- Sits between a small underwater thruster and the plastic deck it hangs from, and keeps the thruster's foot 6 mm below the deck.
- The foot: four round bosses, 8.4 mm across at their faces, on a 15 mm square. M3 screws come down through the deck into them.
- The thruster's axis lies 50 mm below the foot's face. Thrust is 50 N along one side of that square, either way.
- Always wet, in fresh or sea water.
- 400 a year.

This is a spacer in compression, so I look at the pressure under the bosses. Thrust acts 56 mm below the deck: 50 x 56 = 2,800 N mm. Across 15 mm and two bosses a side that is 93 N each, on about 46 mm², or 2 MPa besides the screws' preload. HDPE carries that, doesn't corrode and needs no coating.

I rout it from 6 mm sheet, as the gap asks. A square of 28 mm covers the foot, which is 23.4 mm over its bosses, with 2.3 mm to spare on every side. Four 3.4 mm holes clear the M3 screws and keep 4.8 mm of material to the edge. The corners are R5. It is the same both ways up and in all four directions, so it can't be fitted wrongly.

CAD program (CadQuery, mm):

```python
"""Thruster pad."""

import cadquery as cq

CLEARANCE = {2: 2.4, 3: 3.4, 4: 4.5, 5: 5.5, 6: 6.6}
FOOT_PITCH = 15
PAD_W, PAD_T = 28, 6

result = (
    cq.Workplane("XY")
    .rect(PAD_W, PAD_W)
    .extrude(PAD_T)
    .edges("|Z")
    .fillet(5)
    .faces(">Z")
    .workplane()
    .rarray(FOOT_PITCH, FOOT_PITCH, 2, 2)
    .hole(CLEARANCE[3])
)
```
